Two servos sit back to back in a robot arm's forearm, one bending the elbow and one the wrist. The part is the frame that holds them.

Datum: elbow axis along y, x toward the wrist; mm.

- Wrist axis: parallel, at x 85.
- M3 ear screws at x −14.6, 34, 51 and 99.6, each at z ±5; ear faces at y −13.5. They are driven from +y with a 4.5 blade.
- Servo bodies: z ±10. Their 20 horns face −y.
- An M3 pivot screw on each axis at y 25.5.
- Neighbouring forks: inner faces at y ±26.5.
- Room about the elbow axis: radius 22.5 at the −y face, 22.9 at the +y face. About the wrist axis: 24.5.
- Holding moment at the elbow: 0.39 N m.
- Leads run inside, along the +y side.
- Indoor classroom use, 500 a year.

A channel suits two servos side by side: one plate holds them, the other carries the pivots, and the web between is also their cover. I laser-cut it from 1.5 mm 5052, make two bends and powder coat it.

The plates are 25 wide with outer faces at y ±25.5, 1 mm inside the forks. The web runs from x 21.5 to 63.5, with its inner face at z 12.5, clear of the servos. Both ends stay open for the forks to swing.

The horn plate has two 21 windows and eight 5.4 holes for clinched standoffs. The windows leave 2 mm above and below. The tail screws there carry 390 / 48.6 = 8 N, which these strips bear easily. The four outermost standoffs lie only 5 from the plate's end and from a window, where such standoffs want about 7, so the press tool needs a nest that backs both edges; without it they bulge and the standoffs hold poorly.

This plate ends 21.5 beyond each axis, the other 22.5, to stay within the room at the elbow. Eight 4.8 holes in the pivot plate let the driver through to the ear screws.

CAD program (build123d, mm):

```python
"""Forearm."""

import math
from build123d import *

T = 1.5
BEND_R = 1.5
BEND_OUT = BEND_R + T
RELIEF_W, RELIEF_DEPTH = 1.5, 1.0
SHAFT_OFFSET = 9.7
EAR_PITCH_L, EAR_PITCH_W = 48.6, 10
HORN_WINDOW = 21
STANDOFF_D = 5.4
CLINCH_HOLE = 4.2
LINK_W = 25
INNER_Y = 25.5
FORE_L, FORE_TAIL, FORE_WEB_L, FORE_WEB_Z = 85, 22.5, 42, 14
FORE_HORN_TAIL = 21.5  # shorter, as the room about the elbow axis is smaller at the horn plate
DRIVER_HOLE = 4.8  # passes the 4.5 blade of a PH1 driver


def polar(radius, angle):
    return radius * math.cos(math.radians(angle)), radius * math.sin(math.radians(angle))


def ear_spots(shaft_x=0, way=1):
    """The four ear holes of a servo whose shaft is at shaft_x and whose short end points along way."""
    return [(shaft_x + way * (i * EAR_PITCH_L / 2 - SHAFT_OFFSET), j * EAR_PITCH_W / 2) for i in (1, -1) for j in (1, -1)]


def bend_section(centre, start, angle=90):
    """A bend seen along its axis, from the angle start about its centre."""
    with BuildSketch() as section:
        Circle(BEND_OUT)
        Circle(BEND_R, mode=Mode.SUBTRACT)
        Polygon((0, 0), polar(3 * BEND_OUT, start), polar(3 * BEND_OUT, start + angle), align=None, mode=Mode.INTERSECT)
    return Pos(*centre) * section.sketch


def bend_reliefs(start, end, height):
    """What a plate loses where its edge is bent over from start to end: all above height, and a round-ended relief at each end."""
    with BuildSketch() as room:
        with Locations((start, height)):
            Rectangle(end - start, LINK_W, align=Align.MIN)
        with Locations(*[(x, height - RELIEF_DEPTH + LINK_W / 2) for x in (start - RELIEF_W / 2, end + RELIEF_W / 2)]):
            SlotOverall(LINK_W, RELIEF_W, rotation=90)
    return room.sketch


def side_plane(y):
    """The plane of a side plate whose outer face is at y; the plate is extruded by T from it."""
    return Plane.XZ.offset(-y if y > 0 else -y - T)


FORE_BEND_Y, FORE_BEND_Z = INNER_Y - BEND_OUT, FORE_WEB_Z - BEND_OUT
FORE_WEB_SPAN = ((FORE_L - FORE_WEB_L) / 2, (FORE_L + FORE_WEB_L) / 2)
FORE_EARS = ear_spots(0, -1) + ear_spots(FORE_L, 1)


def fore_side_sketch(driven):
    with BuildSketch() as side:
        with Locations((FORE_L / 2, 0)):
            SlotOverall(FORE_L + 2 * (FORE_HORN_TAIL if driven else FORE_TAIL), LINK_W)
        add(bend_reliefs(*FORE_WEB_SPAN, FORE_BEND_Z), mode=Mode.SUBTRACT)
        with Locations((0, 0), (FORE_L, 0)):
            Circle((HORN_WINDOW if driven else CLINCH_HOLE) / 2, mode=Mode.SUBTRACT)
        with Locations(*FORE_EARS):
            Circle((STANDOFF_D if driven else DRIVER_HOLE) / 2, mode=Mode.SUBTRACT)
    return side.sketch


with BuildPart() as arm:
    with BuildSketch(Plane.YZ.offset(FORE_L / 2)):
        with Locations((0, FORE_WEB_Z - T / 2)):
            Rectangle(2 * FORE_BEND_Y, T)
        add(bend_section((FORE_BEND_Y, FORE_BEND_Z), 0))
        add(bend_section((-FORE_BEND_Y, FORE_BEND_Z), 90))
    extrude(amount=FORE_WEB_L / 2, both=True)
    extrude(side_plane(-INNER_Y) * fore_side_sketch(True), T)
    extrude(side_plane(INNER_Y) * fore_side_sketch(False), T)

result = arm.part
```
